A camera's height in its gimbal is set by two clamps that slide on vertical tubes. If someone opens a clamp's lever without holding the camera, the clamp must not run off the bottom of its tube. Please design the end stop.

The tube is 16 mm outside. Its lower end is threaded M12 x 1 inside, 12 mm deep. The clamp is 24 mm square with a 16.1 mm bore. With the heaviest camera each stop catches about 45 N, dropped from up to 16 mm.

This is the lowest point of the gimbal, so stay within 20 mm below the tube's end. It comes off only when the clamp is taken off the tube. We need 40 a year.

A screwed cap does the job, and it is a short turning job with two milled flats, in 6061-T6, anodised black.

The head is 28 mm across. It covers the whole 24 mm width of the clamp, so the clamp lands on a broad face and not just on the rim of its bore. It is 4 mm thick, well inside the 20 mm allowed, and gives away little ground clearance.

The M12 x 1 stud is 10 mm long, 2 mm short of the tube's thread, so the head seats before the stud bottoms. The first 2 mm under the head are relieved to 10.5 mm, because a thread cannot be cut right up to a shoulder. The stud's tip is tapered to start easily.

The rim has a small chamfer on its upper edge, and two flats 24 mm apart for a spanner. A plain rim could only be tightened by hand, and vibration in flight could unscrew it: the cap would drop, and the clamp would have no stop. Across the flats the head still covers the clamp's 24 mm width, and leaves a face 4 mm wide beside the tube.

The stud is fitted with medium-strength thread lock. It holds the fine thread against vibration, and still gives way to the spanner when the clamp has to come off the tube.

The model, in CadQuery:

```python
"""Post cap."""

import cadquery as cq

LEAD_IN = 0.5
POST_CAP_D = 28
POST_CAP_T = 4
POST_CAP_STUD = 10  # M12 x 1, fitted with medium-strength thread lock
POST_CAP_FLATS = 24  # across the flats, for a spanner
POST_CAP_PROFILE = [(0, POST_CAP_STUD), (10.6, POST_CAP_STUD), (12, POST_CAP_STUD - 0.7), (12, 2), (10.5, 2), (10.5, 0), (POST_CAP_D - 1, 0), (POST_CAP_D, -LEAD_IN), (POST_CAP_D, -POST_CAP_T), (0, -POST_CAP_T)]

result = (
    cq.Workplane("XZ")
    .polyline([(d / 2, z) for d, z in POST_CAP_PROFILE])
    .close()
    .revolve(360, (0, 0), (0, 1))
    .intersect(cq.Workplane("XY").box(2 * POST_CAP_D, POST_CAP_FLATS, 2 * POST_CAP_D))  # the flats; the stud lies well inside them
)
```
